This spindle joins a motor's bell to its propeller and runs at up to 60,000 rpm with 5 mN m of torque and 0.93 N of upward thrust. Heights are from the upper bearing's top face. Two bearings with 1.5 mm bores and inner rings 2.6 mm across lie between 0 and -6.1 mm. The bell cap has a 2.0 mm bore and sits from -6.4 to -9.0; it is pressed on from below and must stop at a definite height. Below it, the propeller's hub, with a 1.42 mm grip, reaches to -13.5. At the top, a 0.2 mm washer and a 0.3 mm E-clip for a 1.2 mm groove hold everything in, and nothing may rise above +1.5. The motor is unsealed. 80,000 a year.

Running true at 60,000 rpm calls for a ground surface, and an open motor calls for a steel that resists rust: stainless 420, turned, hardened, then ground on journal, collar and propeller pin. Torsion is slight: 16 x 5 / (π x 1.5³) = 7.5 MPa.

The 1.5 mm diameter runs from end to end. A collar of 2.018 mm gives the cap a 0.018 mm press, with a 0.2 mm chamfer to start it. Between cap and lower bearing is a flange 2.5 mm in diameter and 0.3 mm thick. The cap is pressed home against it, and it passes the thrust to the bearing's inner ring. The clip groove is 1.2 mm in diameter and 0.4 mm wide, starting just above the washer. It lies beyond the bearings, so the drive torque doesn't pass through it.

CAD program (build123d, mm):

```python
"""Shaft. Runs in both bearings; its collar carries the cap, and its flange lies between cap and lower bearing; a groove takes the clip."""

from build123d import *

TUBE_END = -6.1
BELL_TOP = -3.1
FLUX_H = 3.1
CAP_Z = BELL_TOP - FLUX_H
CAP_DISH = 0.2
CAP_HUB_END = -9.0
SHAFT_D, SHAFT_TOP, SHAFT_END = 1.5, 1.5, -13.5
COLLAR_D = 2.0  # the cap's bore; the collar is larger by PRESS
FLANGE_D, SHAFT_LEAD_IN = 2.5, 0.2  # the cap is pressed home against the flange
WASHER_T = 0.2
GROOVE_D = 1.2
GROOVE_W = 0.4
PRESS = 0.018
BOTTOM = (Align.CENTER, Align.CENTER, Align.MIN)

floor = CAP_Z - CAP_DISH
with BuildPart() as shaft:
    with Locations((0, 0, SHAFT_END)):
        Cylinder(SHAFT_D / 2, SHAFT_TOP - SHAFT_END, align=BOTTOM)
    chamfer(shaft.edges().filter_by(GeomType.CIRCLE), 0.15)
    with Locations((0, 0, CAP_HUB_END)):
        Cylinder((COLLAR_D + PRESS) / 2, floor - CAP_HUB_END, align=BOTTOM)
    chamfer(shaft.edges().filter_by(GeomType.CIRCLE).group_by(SortBy.RADIUS)[-1].sort_by(Axis.Z)[0], SHAFT_LEAD_IN)
    with Locations((0, 0, floor)):
        Cylinder(FLANGE_D / 2, TUBE_END - floor, align=BOTTOM)
    with BuildSketch(Plane.XY.offset(WASHER_T)):
        Circle(SHAFT_D)
        Circle(GROOVE_D / 2, mode=Mode.SUBTRACT)
    extrude(amount=GROOVE_W, mode=Mode.SUBTRACT)

result = shaft.part
```
